- Stands between the two arc stacks of one pole in a 200 A, 240 V transfer contactor. Hot gas from one source's arc must not reach the other source's steel plates.
- Heights are from the contact shaft's axis, widths from the pole's middle. The part stands upright in the plane of the axis.
- Two insulating side walls, 1.5 mm thick, have their inner faces 24 mm apart. Each has a round-ended slot for this part, 9.1 mm high and 1.7 mm wide, centred at height 58.
- Two contact fingers sweep through the plane. Their outer faces are 7.25 mm from the middle and their tips reach height 55.
- Steel pieces on the fingers, out to 13 mm from the middle, sweep up to height 44.7.
- A lid lies at height 70.5.
- 1,000 transfers in 20 years, each of which may draw a 200 A arc. Outdoors, -30 to 40 °C.
- 6,000 a year.

The divider has to close as much of the gap between the stacks as the moving fingers allow. It reaches from height 46 to 70.1, which is 1.3 mm above the sweeping steel and 0.4 mm below the lid. A notch 17 mm wide and open to height 56 lets the fingers through, with 1.25 mm beside them and 1 mm over their tips.

It is 1.5 mm glass-polyester laminate, a thermoset that insulates and does not melt under an arc. A flat part can be routed from sheet without a tool of its own, and routing leaves the edges unburnt. A charred edge could conduct between the sources.

A tenon on each side, 8 mm high and 1.5 mm long, enters the wall's slot and ends flush with its outer face. The cutter would leave a radius at each tenon's root and hold the shoulder off the wall, so the roots are relieved with 1.6 mm rounds.

The part in build123d (millimetres):

```python
"""Chute divider. Keeps the hot gas of one source's arc out of the other's stack; the fingers' tips pass through its notch. z = 0 lies 28 below the contact shaft's axis"""

from build123d import *

SHAFT_Z = 28
CASE_TOP = 98.5
FINGER_L = 42
FINGER_PIVOT = 13
BAR_TOP = 68
LAMINATE = 1.5
ROUTED_R = 0.8
CHUTE_W = 24
CHUTE_TOP = CASE_TOP - 0.4
TENON_Z = (82, 90)
SPLITTER_Z = (74, 96)
THROAT_W = 17
THROAT_Z = SHAFT_Z + FINGER_PIVOT + FINGER_L + 1


def rect(x0, x1, y0, y1, r=0):
    with BuildSketch() as sketch:
        with Locations(((x0 + x1) / 2, (y0 + y1) / 2)):
            Rectangle(abs(x1 - x0), abs(y1 - y0))
        if r:
            fillet(sketch.vertices(), r)
    return sketch.sketch


def rects(w, h, places=((0, 0),), r=0):
    with BuildSketch() as sketch:
        for x, y in places:
            add(rect(x - w / 2, x + w / 2, y - h / 2, y + h / 2, r))
    return sketch.sketch


def discs(d, places=((0, 0),)):
    with BuildSketch() as sketch:
        with Locations(*places):
            Circle(d / 2)
    return sketch.sketch


def pad(sketch, start, end, along="z", draft=0, mode=Mode.ADD):
    """Extrudes a sketch from start to end, narrowing by the draft. Along x the sketch is (y, z), along y it is (x, z)."""
    plane, way = {"x": (Plane.YZ, 1), "y": (Plane.XZ, -1), "z": (Plane.XY, 1)}[along]
    with BuildPart() as feature:
        extrude(sketch, amount=abs(end - start), dir=(0, 0, 1), taper=draft)
        if way * (end - start) < 0:
            mirror(about=Plane.XY, mode=Mode.REPLACE)
    add(plane.offset(way * start).location * feature.part, mode=mode)


def pocket(sketch, start, end, along="z", draft=0):
    pad(sketch, start, end, along, draft, Mode.SUBTRACT)


def tenons(proud=0):
    w = LAMINATE + proud
    return rects(w, TENON_Z[1] - TENON_Z[0], [(side * (CHUTE_W + w) / 2, sum(TENON_Z) / 2) for side in (-1, 1)])


def chute_wall(low):
    """The root of each tenon is relieved for the router's cutter."""
    reliefs = [(side * CHUTE_W / 2, z) for side in (-1, 1) for z in (TENON_Z[0] - ROUTED_R, TENON_Z[1] + ROUTED_R)]
    with BuildPart() as wall:
        pad(rect(-CHUTE_W / 2, CHUTE_W / 2, low, CHUTE_TOP), -LAMINATE / 2, LAMINATE / 2, "y")
        pad(tenons(), -LAMINATE / 2, LAMINATE / 2, "y")
        pocket(discs(2 * ROUTED_R, reliefs), -LAMINATE, LAMINATE, "y")
    return wall.part


with BuildPart() as divider:
    add(chute_wall(SPLITTER_Z[0]))
    pocket(rect(-THROAT_W / 2, THROAT_W / 2, BAR_TOP, THROAT_Z, r=1), -LAMINATE, LAMINATE, "y")

result = divider.part
```
